Drive tyre for a robot vacuum cleaner, on hard floors, rugs and 5 mm door strips. Each robot has two, so 200,000 a year.

The hub is 61 mm across and 16.5 mm wide. Measured from its free face, a ring 1 mm high runs round it from 3 to 5 mm. From 5 mm to the other face there are six equally spaced keys, 4 mm wide and 0.8 mm high.

Fitted, the tread must measure 70 mm, which sets the robot's height. A mudguard and a motor sleeve lie at radius 36.4 mm, so the tyre must not grow or wander.

The wheel carries 12 N. Side grip in a turn can reach about 10 N, and the motor can give 0.7 N m. It should go on by hand, without glue.

Grip on smooth floors and a stretch fit both call for soft, elastic rubber, so I press it in natural rubber.

The bore is moulded at 59.6 mm, 1.4 mm under the hub, so the tyre holds itself on. Stretching makes the outside grow too; the tread is therefore moulded at 68.8 mm to measure 70 when fitted.

Friction alone isn't trusted with the side load. A groove takes the hub's ring, and six slots take its keys. At 0.7 N m each key pushes with 0.7 / 0.031 / 6 = 3.8 N. The slots are deeper than the keys, so the stretched rubber doesn't ride on them. That leaves 1.1 mm of rubber behind each slot, the thinnest place.

The tread has 24 chevrons in the middle and blocks at both sides, set half a pitch off, so some rubber always meets the edge of a strip. The blocks are 1.3 to 1.9 mm high and taper, so they strip out of the mould.

CAD program (FreeCAD, mm):

```python
"""Tyre. Three rows of blocks: chevrons in the middle, and at each side blocks between them.
The wheel's axis is z; the hub's free face is at z = -17.2, its other face at z = -0.7."""

import math
import FreeCAD as App
import Part
from FreeCAD import Vector

DRAFT = 1.0
TYRE_D, TYRE_BASE_D, HUB_D, TYRE_Z0, TYRE_Z1, TREAD_COUNT, HUB_KEYS = 70, 66, 61, -17.2, -0.7, 24, 6
TYRE_STRETCH, TYRE_SWELL = 1.4, 1.2  # the tyre is drawn as moulded: on the hub its bore and its tread grow by so much
TYRE_BEAD_H, TYRE_BEAD_Z = 1, (TYRE_Z0 + 5, TYRE_Z0 + 3)  # the hub's mould parts at the first height, where the keys start

AXIS = Vector(0, 0, 1)


def inset(points, distance):
    """Moves the sides of a clockwise polygon inwards."""
    moved = []
    for i, (x, y) in enumerate(points):
        before, after = points[i - 1], points[(i + 1) % len(points)]
        a = math.hypot(x - before[0], y - before[1])
        b = math.hypot(after[0] - x, after[1] - y)
        ax, ay = (y - before[1]) / a, (before[0] - x) / a
        bx, by = (after[1] - y) / b, (x - after[0]) / b
        k = distance / (1 + ax * bx + ay * by)
        moved.append((x + k * (ax + bx), y + k * (ay + by)))
    return moved


def pad(points, x0, x1, draft=DRAFT):
    """Extrudes a clockwise polygon in y and z from x0 to x1; it narrows on the way."""
    top = inset(points, (x1 - x0) * math.tan(math.radians(draft)))
    low = [Vector(x0, y, z) for y, z in points]
    high = [Vector(x1, y, z) for y, z in top]
    loops = [low, high[::-1]]
    for i in range(len(low)):
        loops.append([low[i - 1], high[i - 1], high[i], low[i]])
    faces = [Part.Face(Part.makePolygon(loop + [loop[0]])) for loop in loops]
    return Part.Solid(Part.Shell(faces))


def turn(profile):
    """Revolves a profile of (radius, height) about the z axis."""
    points = [Vector(r, 0, z) for r, z in profile]
    return Part.Face(Part.makePolygon(points + [points[0]])).revolve(Vector(0, 0, 0), AXIS, 360)


def hub_keys(inward=0):
    x0, x1 = HUB_D / 2 - 0.8 - inward, HUB_D / 2 + 0.8
    key = Part.makeBox(x1 - x0, 4, TYRE_Z1 - TYRE_BEAD_Z[0], Vector(x0, -2, TYRE_BEAD_Z[0]))
    return [key.rotated(Vector(0, 0, 0), AXIS, k * 360 / HUB_KEYS) for k in range(HUB_KEYS)]


def tyre_bead(seat_d):  # a ring round the hub, and its groove in the tyre: it keeps the tyre from walking off sideways
    r, depth = seat_d / 2 + TYRE_BEAD_H, TYRE_BEAD_Z[0] - TYRE_BEAD_Z[1]
    return Part.makeCone(r - depth * math.tan(math.radians(DRAFT)), r, depth, Vector(0, 0, TYRE_BEAD_Z[1]))


half, mid = (TYRE_Z1 - TYRE_Z0) / 2, (TYRE_Z0 + TYRE_Z1) / 2
chevron = [(-3.6, mid), (-1.7, mid + 3.5), (3.5, mid + 3.5), (1.7, mid), (3.5, mid - 3.5), (-1.7, mid - 3.5)]
shoulders = [[(-3, mid + s * 4.2), (-2.2, mid + s * half), (3.2, mid + s * half), (2.4, mid + s * 4.2)][::s] for s in (1, -1)]
blocks, bore_r, base_r, tread_r = [], (HUB_D - TYRE_STRETCH) / 2, (TYRE_BASE_D - TYRE_SWELL) / 2, (TYRE_D - TYRE_SWELL) / 2
for outlines, stagger, crown in (([chevron], 0, 0.15), (shoulders, 0.5, 0.7)):
    for points in outlines:
        block = pad(points, base_r - 0.6, tread_r - crown, 6)
        blocks += [block.rotated(Vector(0, 0, 0), AXIS, (k + stagger) * 360 / TREAD_COUNT) for k in range(TREAD_COUNT)]

tyre = turn([(bore_r - 0.15, TYRE_Z0), (base_r, TYRE_Z0), (base_r, TYRE_Z1), (bore_r, TYRE_Z1)])
tyre = tyre.multiFuse(blocks).removeSplitter()
tyre = tyre.cut(tyre_bead(2 * bore_r))
for key in hub_keys(TYRE_STRETCH):
    tyre = tyre.cut(key)

result = tyre.removeSplitter()
Part.show(result)
```
